Behind the turret of a robot, the far end of a hose chain must be held above a flat cast deck. The deck offers two M8 threads 40 mm apart in line. The chain's end bracket stands upright and square to that line, 64 mm behind the nearer thread. Its two M8 threads lie 211 and 303 mm above the deck, and 15 and 85 mm to one side of the deck threads. Two hose nipples with M10 threads end between them, 20 mm apart. Chain, hoses and the turret's motion pull with about 50 N in any direction; we need 2,000 pieces a year, fit for a workshop.

One face lies flat and the other stands upright, so a single bend in sheet joins them. The foot is 120 mm long and 50 mm wide; the upright rises 325 mm and leans sideways, because the chain's end sits beside the deck threads, not above them.

The upright is narrowest just above the foot, at 50 × 8 mm. A 50 N pull at 303 mm gives 15 N·m over 533 mm³, or 28 MPa. A pull toward the deck threads also bends the foot at the nearer screw, where the 9 mm hole leaves 41 × 8 mm: 437 mm³ and 35 MPa, still far below the 235 MPa at which S235 yields. The 8 mm also gives the hose nipples five turns of M10 thread in the plate itself, with no nuts to lose.

The laser cuts the outline, with large radii where the upright widens. The bend has a 10 mm inner radius. The M8 clearance holes and the two M10 holes are drilled, and the piece is painted. S235 bends without cracking at that radius.

The part in CadQuery (millimetres):

```python
"""Chain stay. y is up from the deck; the chain's end bracket lies against x = 0, and the deck threads are at x = 64 and 104, z = -50."""

import math
import cadquery as cq

CLEAR = {3: 3.4, 4: 4.5, 5: 5.5, 6: 6.6, 8: 9, 10: 11, 12: 13.5, 16: 17.5, 20: 22}  # ISO 273, medium

STAY_HOLES = [(x, -50) for x in (64, 104)]


def bend_radius(t):
    return t if t < 6 else t + 2


MAST_T = 8
STAY_PATH = [(0, 325), (0, 0), (120, 0)]
STAY_TURN = math.radians(53)
STAY_END = cq.Plane(origin=(0, 257, 0), xDir=(0, math.sin(STAY_TURN), math.cos(STAY_TURN)), normal=(1, 0, 0))
STAY_THREADS = [(x, 0) for x in (-58, 58)]
STAY_NIPPLES = [(x, 0) for x in (-10, 10)]

height, length = STAY_PATH[0][1], STAY_PATH[2][0]
bend = bend_radius(MAST_T) + MAST_T  # outside of the bend

# Bent strip along z
strip = (
    cq.Workplane("XY")
    .workplane(offset=-75)
    .moveTo(0, height)
    .lineTo(0, bend)
    .tangentArcPoint((bend, 0), relative=False)
    .lineTo(length, 0)
    .lineTo(length, MAST_T)
    .lineTo(bend, MAST_T)
    .tangentArcPoint((MAST_T, bend), relative=False)
    .lineTo(MAST_T, height)
    .close()
    .extrude(60 + 75)
)

# Outline in z and y; a third number rounds that corner
points = [(-75, -1), (-25, -1), (-25, 60, 40), (60, 240, 40), (60, height, 10), (-10, height, 20), (-75, 220, 40)]
outline = (
    cq.Workplane(cq.Plane(origin=(130, 0, 0), xDir=(0, 0, 1), normal=(-1, 0, 0)))
    .polyline([p[:2] for p in points])
    .close()
    .extrude(140)
)
for z, y, radius in (p for p in points if len(p) == 3):
    outline = outline.edges("|X").edges(cq.selectors.NearestToPointSelector((60, y, z))).fillet(radius)

deck_holes = cq.Workplane("XZ").pushPoints(STAY_HOLES).circle(CLEAR[8] / 2).extrude(-MAST_T)
end_holes = cq.Workplane(STAY_END).pushPoints(STAY_THREADS).circle(CLEAR[8] / 2).extrude(MAST_T)
nipple_holes = cq.Workplane(STAY_END).pushPoints(STAY_NIPPLES).circle(10 / 2).extrude(MAST_T)  # M10

stay = strip.intersect(outline).cut(deck_holes).cut(end_holes).cut(nipple_holes)

result = stay
```
